A robot arm turns on a crossed-roller bearing, 60 x 71 x 5 mm, and this part holds the bearing's inner ring down on a fixed pedestal against an overturning moment of 36 N m. Take z = 0 at the pedestal's land, 64 mm across, on which the ring stands. Inside the land is a recess of 60.15 mm with its floor at z = -1.5. Through that floor, M3 threads can be reached at 0, 90, 180 and 270 degrees on a 50 mm circle. At 30, 150, 210 and 330 degrees on the same circle stand M3 cap screw heads, 5.5 mm across and 3 high. A boss of 36 mm turns in the middle, below z = 0 a stop lug on it sweeps a circle of 40.6 mm, and the turning part above leaves room up to z = 7 and 67 mm across. Keys come from above. 200 are needed a year, for indoor use.

The part is a ring with a lip: a spigot of 60.01 mm goes through the bearing, and a lip of 64 mm presses on the inner ring only. The spigot ends 0.1 mm above the recess floor, so the screws' force goes through the bearing ring and not past it. In the recess it has 0.14 mm of float, so it can follow the bearing's centre.

Four M3 screws sit in 6 mm counterbores. At 36 N m the most loaded one takes 4 × 36 / (4 × 0.05) = 720 N. Four plain 6 mm holes clear the heads already there, and also set the hub's angle. The 42 mm bore leaves 0.7 mm round the sweeping lug and 3 mm round the boss.

The lip is 1.2 mm thick, which leaves 0.8 mm under the ceiling. With 2 kN from each screw it bears 41 N/mm at a lever of 1 mm: 6 × 41 / 1.2² = 171 MPa. 7075-T6 bears that nearly three times over. The ring is turned from bar and its holes are drilled on a mill.

The part in CadQuery (millimetres):

```python
"""Turret hub."""

import math
import cadquery as cq

PEDESTAL_H = 70
SEAT_T = 3.5
FLANGE_PROUD = 4
FRONT_PCD = 50
FOUR = (30, 150, 210, 330)
CROSS = (0, 90, 180, 270)
SNUG = 0.01


def polar(r, angle):
    return (r * math.cos(math.radians(angle)), r * math.sin(math.radians(angle)))


def bolt_circle(pcd, angles):
    return [polar(pcd / 2, a) for a in angles]


TURRET_BEARING = (60, 71, 5)
TURRET_LAND_D = 64
TURRET_Z = PEDESTAL_H + FLANGE_PROUD - SEAT_T
TURRET_GROOVE_Z, TURRET_HUB_BORE, TURRET_LIP_T, TURRET_SCREW_Z = PEDESTAL_H - 1, 42, 1.2, 73.5
TURRET_HUB_R, TURRET_LIP_Z = (TURRET_BEARING[0] + SNUG) / 2, TURRET_Z + TURRET_BEARING[2]
TURRET_HUB_LOW, TURRET_HUB_TOP = TURRET_GROOVE_Z + 0.1, TURRET_LIP_Z + TURRET_LIP_T


def make_turret_hub():
    """The pedestal's land, z = 0 in the brief, lies at z = 70.5 here. The M3 heads in the recess stand in the hub's plain holes, and clock it"""
    hub = (
        cq.Workplane("XY", origin=(0, 0, TURRET_HUB_LOW))
        .circle(TURRET_HUB_R)
        .circle(TURRET_HUB_BORE / 2)
        .extrude(TURRET_LIP_Z - TURRET_HUB_LOW)
        .faces(">Z")
        .workplane()
        .circle(TURRET_LAND_D / 2)
        .circle(TURRET_HUB_BORE / 2)
        .extrude(TURRET_LIP_T)
    )
    hub = hub.faces(">Z").edges().chamfer(0.3)
    hub = hub.faces("<Z").edges(cq.selectors.RadiusNthSelector(0)).chamfer(0.3)
    hub = hub.faces("<Z").edges(cq.selectors.RadiusNthSelector(-1)).chamfer(0.4)
    return (
        hub.faces(">Z")
        .workplane(origin=(0, 0, 0))
        .pushPoints(bolt_circle(FRONT_PCD, CROSS))
        .cboreHole(3.4, 6, TURRET_HUB_TOP - TURRET_SCREW_Z)
        .faces(">Z")
        .workplane(origin=(0, 0, 0))
        .pushPoints(bolt_circle(FRONT_PCD, FOUR))
        .hole(6)
    )


result = make_turret_hub()
```
